Behind a warehouse robot's bumper, this cover closes the rear end and holds the operator's controls; 400 a year, indoors. Places are from centreline and floor, seen from outside: the shell's opening is 634 mm wide at height 47 and narrows by 20 degrees a side to its top at 168; the face follows a bow of about 900 mm radius, its crown 38 mm from a flat bracket, which reaches 175 mm to each side, and 207 above height 122, with 4.5 mm holes at (±195, 143) and (±160, 66). It leaves ways for a 149 x 91 screen at (0, 106), a 38 x 42 breaker at (108, 121) and a 24 mm socket at (108, 79). It carries M12 sensors 15 degrees round the bow at height 146. From 14 degrees round at height 93, a 22 mm stop button 20 mm tall sits 10 mm outward on the right, and two 22 mm controls 13 inward and 31 outward on the left. The bumper reaches 53 mm from the bracket, with a bow of 850 mm, and must be hit before the stop button.

The stop button decides the shape. On the plain face its top would stand some 8 mm beyond the bumper. So both sides have a stepped recess, 10 and then 13 mm deep, with a flat floor square to the bow for the controls. The button then ends nearly 6 mm behind the bumper.

PC-ABS is tough enough for hands and knocks and moulds well in a 3 mm wall. The steps and the raised frame also stiffen the wide face. At 400 a year one such tool pays. A back that was only the face moved 3 mm along the mould's draw would thin the recesses' inner slopes to 1.2 mm, close to where hands push the controls. So the back of all the recesses' slopes is set 3 mm from the face, measured square to it. The frame's narrow bevels, away from the controls, keep 3 mm along the draw, which leaves about 1.6 mm at their thinnest.

Four bosses reach back to the bracket. They are 9 mm thick with tapered 3.3 mm holes for 4.2 mm tapping screws from behind, so no fastener shows.

Screen, breaker and socket openings lie along the mould's draw and are moulded, with about 0.5 mm of gap. The 22.3 mm control holes and the 12.2 mm sensor holes point 14 and 15 degrees aside. They are drilled in a jig afterwards, which saves slides in the tool.

The model, in build123d:

```python
"""Rear panel. Seen from outside, x runs to the right from the centreline and z up from the floor; the face looks to -y, and the bracket's face is y = -522.

With rear = False the same program draws the front panel; the patch, window and funnel belong to that one alone.
"""

import functools
from math import cos, radians, sin, sqrt, tan
from build123d import *

BODY = (408, 557, 900, 180)
SIDES = (-1, 1)  # left, right, seen from outside
WALL = 3
SKIRT_Z = 47
LIDAR_Y = 460
TRIM_R = 4  # the panel's upper corners get 2 more
JOINT_GAP = 0.5
PANEL_X, PANEL_Z, PANEL_ANGLE = 316, 167, 20
FACE_R, FRAME_R = 903, 906
BEVEL_SIDE, BEVEL_TOP, FRAME_W = 11, 6, 5
BAY_ANGLE, BAY_R, NICHE_R = 14, 893, 890  # a recess of two steps on each side; it keeps the stop button behind the bumper
BAY, NICHE = (156, 54, 130), (104, 69, 119)  # width at the bottom, bottom, top
NICHE_SHIFT, BAY_SLOPE, NICHE_SLOPE = 9, 8, 3
FIELD_X, FIELD_Z, FIELD_DEPTH = 130, 136, 0.6
PATCH_AT, PATCH = (-76, 136), 32
WINDOW, WINDOW_Z = (84, 44), 131
FUNNEL, THROAT, FUNNEL_Z, FUNNEL_DEPTH = (82, 46), (52, 22), 79, 26
SCREEN, SCREEN_Z = (150, 92), 106
BREAKER, BREAKER_AT, INLET_D, INLET_AT = (38, 42), (108, 121), 24, (108, 79)  # main breaker and socket for the hand charger
BUTTON_Z, STOP_U, BUTTON_U, BUTTON_HOLE = 93, 10, (-13, 31), 22.3  # IEC 60947-5-1, 22 mm
EYE_ANGLE, EYE_Z, EYE_HOLE = 15, 146, 12.2
BOSS_ROWS = [(195, 143, 13.5), (160, 66, 12.3)]  # place, height and depth of the hole
PANEL_BOSSES = [(k * x, z) for k in SIDES for x, z, _ in BOSS_ROWS]
BOSS_D, BOSS_HOLE = 9, 3.3
BRACKET_Y = 522
LOW = (Align.CENTER, Align.CENTER, Align.MIN)


def polygon(points, radius=0):
    with BuildSketch() as s:
        Polygon(*points, align=None)
        if radius:
            fillet(s.vertices(), radius)
    return Sketch([f if f.normal_at().Z > 0 else -f for f in s.faces()])


NOSE = BODY[2] - BODY[1]  # centre of the bow, on +y


def panel_outline(grow=0, low=SKIRT_Z - 20):
    """The trapezoid of an end panel, seen from outside."""
    half = lambda z: PANEL_X + grow / cos(radians(PANEL_ANGLE)) - (z - SKIRT_Z) * tan(radians(PANEL_ANGLE))
    top = PANEL_Z + grow
    with BuildSketch() as s:
        Polygon((-half(low), low), (half(low), low), (half(top), top), (-half(top), top), align=None)
        fillet(s.vertices().group_by(Axis.Y)[-1], TRIM_R + 2 + grow)
    return s.sketch


def facet(side, radius, angle=BAY_ANGLE):
    """A plane tangent to the bowed end; its z looks outward, its y up."""
    out = Vector(side * sin(radians(angle)), -cos(radians(angle)), 0)
    return Plane(Vector(0, NOSE, 0) + out * radius, x_dir=(-out.Y, out.X, 0), z_dir=out)


def bowed(profile):
    """A slice of the bowed end, from (radius, z) corners."""
    with BuildPart() as p:
        with BuildSketch(Plane((0, NOSE, 0), x_dir=facet(-1, 0, 25).z_dir, z_dir=-facet(-1, 0, 25).x_dir)):
            add(polygon(profile))
        revolve(axis=Axis((0, NOSE, 0), (0, 0, 1)), revolution_arc=50)
    return p.part


def trapezoid(size, shrink, radius):
    width, low, top = size
    half = lambda z: width / 2 - shrink / cos(radians(PANEL_ANGLE)) - (z - low) * tan(radians(PANEL_ANGLE))
    return polygon([(-half(low + shrink), low + shrink), (half(low + shrink), low + shrink), (half(top - shrink), top - shrink),
                    (-half(top - shrink), top - shrink)], radius - shrink / 2)


def side_bevel(side, inset, radius, run, rise):
    """A plane along a slanted edge of the panel, from one radius up to another; its z looks out of the frame."""
    def spot(z, inward, r):
        x = PANEL_X - inward - (z - SKIRT_Z) * tan(radians(PANEL_ANGLE))
        return Vector(side * x, NOSE - sqrt(r * r - x * x), z)
    a, b, c = spot(SKIRT_Z, inset, radius), spot(PANEL_Z, inset, radius), spot(SKIRT_Z, inset + run, radius + rise)
    normal = (b - a).cross(c - a)
    return Plane(a, z_dir=normal if normal.Y < 0 else -normal)


@functools.cache
def panel_body(wall=0):
    """The solid behind the face of an end panel, or behind its back: frame, field and stepped recesses.

    The back lies a wall from the face along the mould's draw, but on the recesses' slopes it does so square to them.
    """
    low, high, back, rim = SKIRT_Z - 15, PANEL_Z + 15, BODY[2] - 70, BODY[2] - 1
    inner = PANEL_Z - BEVEL_TOP - FRAME_W
    with BuildPart() as frame:
        add(bowed([(back, low), (FRAME_R, low), (FRAME_R, PANEL_Z - BEVEL_TOP), (rim - 2, PANEL_Z + 2), (rim - 2, high), (back, high)]))
        for k in SIDES:
            split(bisect_by=side_bevel(k, 0, rim, BEVEL_SIDE, FRAME_R - rim), keep=Keep.BOTTOM)
    with BuildPart() as field:
        add(bowed([(FACE_R, low - 1), (FRAME_R + 3, low - 1), (FRAME_R + 3, inner + 2), (FACE_R, inner - 2)]))
        for k in SIDES:
            split(bisect_by=side_bevel(k, BEVEL_SIDE + FRAME_W + 3, FACE_R, -3, FRAME_R - FACE_R))
    sink = wall * cos(radians(BAY_ANGLE))  # thickness of the recesses' floors
    creep = lambda run, rise: (wall * sqrt(run * run + rise * rise) - sink * run) / rise  # widens a recess's back until its slopes are a wall thick
    bay, niche = creep(BAY_SLOPE, FACE_R + 0.5 - BAY_R), creep(NICHE_SLOPE, BAY_R + 0.5 - NICHE_R)
    with BuildPart() as p:
        add(Pos(0, wall, 0) * frame.part)
        add(Pos(0, wall, 0) * field.part, mode=Mode.SUBTRACT)
        for k in SIDES:
            with BuildPart(mode=Mode.SUBTRACT):
                loft([facet(k, r - sink) * trapezoid(BAY, s - bay, 8) for r, s in ((BAY_R, BAY_SLOPE), (FACE_R + 0.5, 0))], ruled=True)
                loft([facet(k, r - sink) * Pos(k * NICHE_SHIFT, 0) * trapezoid(NICHE, s - niche, 5)
                      for r, s in ((NICHE_R, NICHE_SLOPE), (BAY_R + 0.5, 0))], ruled=True)
    return p.part


def panel_face(rear):
    """The panel's body with its shallow fields and, on the front panel only, a sensor's funnel."""
    slant = (FIELD_Z - SKIRT_Z + 10) * tan(radians(PANEL_ANGLE))
    edge = PANEL_X - BEVEL_SIDE - FRAME_W - 2
    with BuildPart() as fields:
        with BuildSketch(Plane.XZ.offset(LIDAR_Y)):
            for k in SIDES:
                add(polygon([(k * (FIELD_X - 4), SKIRT_Z - 10), (k * edge, SKIRT_Z - 10), (k * (edge - slant), FIELD_Z), (k * (FIELD_X - 4 + slant), FIELD_Z)],
                            2))
            if not rear:
                with Locations(PATCH_AT):
                    RectangleRounded(PATCH, PATCH, 2)
        extrude(amount=150)
        add(bowed([(FACE_R - FIELD_DEPTH, 0), (FACE_R + 1, 0), (FACE_R + 1, PANEL_Z), (FACE_R - FIELD_DEPTH, PANEL_Z)]), mode=Mode.INTERSECT)
    with BuildPart() as p:
        add(panel_body())
        add(fields.part, mode=Mode.SUBTRACT)
        if not rear:
            add(funnel(0), mode=Mode.SUBTRACT)
    return p.part


def funnel(wall):
    face = FACE_R - NOSE
    with BuildPart() as p:
        for size, y in ((FUNNEL, face + 0.5), (THROAT, face - FUNNEL_DEPTH - wall)):
            with BuildSketch(Plane.XZ.offset(y)), Locations((0, FUNNEL_Z)):
                RectangleRounded(size[0] + wall * (2 if size is FUNNEL else 1), size[1] + wall * (2 if size is FUNNEL else 1), 2 + wall)
        loft(ruled=True)
    return p.part


def button_places(rear):
    """Stop button, then the two controls of the other recess."""
    k = 1 if rear else -1
    return [facet(s, NICHE_R) * Pos(s * u, BUTTON_Z) for s, u in ((k, STOP_U), *[(-k, u) for u in BUTTON_U])]


EYES = [facet(k, FACE_R, EYE_ANGLE) * Pos(0, EYE_Z) for k in SIDES]


def inlet_openings():
    """Ways for the breaker and the charging socket through the rear panel and its bracket."""
    with BuildSketch() as s:
        with Locations(BREAKER_AT):
            RectangleRounded(BREAKER[0] + 2 * JOINT_GAP, BREAKER[1] + 2 * JOINT_GAP, 2)
        with Locations(INLET_AT):
            Circle(INLET_D / 2 + JOINT_GAP)
    return s.sketch


def moulded_panel(rear):
    behind = panel_body(WALL)
    with BuildPart() as bosses:
        with Locations(*[Plane.XZ.offset(BRACKET_Y) * Pos(x, z) for x, z in PANEL_BOSSES]):
            Cone(BOSS_D / 2, BOSS_D / 2 + 0.4, 40, align=LOW)
        if not rear:
            add(funnel(WALL))
    with BuildPart() as room:
        add(behind)
        add(bosses.part, mode=Mode.SUBTRACT)
    with BuildPart() as p:
        add(panel_face(rear))
        extrude(Plane.XZ.offset(LIDAR_Y + 20) * panel_outline(0, SKIRT_Z), amount=150, mode=Mode.INTERSECT)
        add(room.part, mode=Mode.SUBTRACT)
        for x, z, depth in BOSS_ROWS:
            with Locations(*[Plane.XZ.offset(BRACKET_Y) * Pos(k * x, z) for k in SIDES]):
                Cone(BOSS_HOLE / 2 + 0.05, BOSS_HOLE / 2 + 0.05 - depth * tan(radians(0.55)), depth, align=LOW, mode=Mode.SUBTRACT)
        with BuildSketch(Plane.XZ.offset(BRACKET_Y)):
            for size, z in [(SCREEN, SCREEN_Z)] if rear else [(WINDOW, WINDOW_Z), ((THROAT[0] - 4, THROAT[1] - 4), FUNNEL_Z)]:
                with Locations((0, z)):
                    RectangleRounded(*size, 2)
            if rear:
                add(inlet_openings())
        extrude(amount=50, mode=Mode.SUBTRACT)
    return p.part


rear = True

with BuildPart() as p:
    add(moulded_panel(rear))
    for places, d in ((button_places(rear), BUTTON_HOLE), (EYES, EYE_HOLE)):
        with Locations(*places):
            Cylinder(d / 2, 10, mode=Mode.SUBTRACT)

result = p.part
```
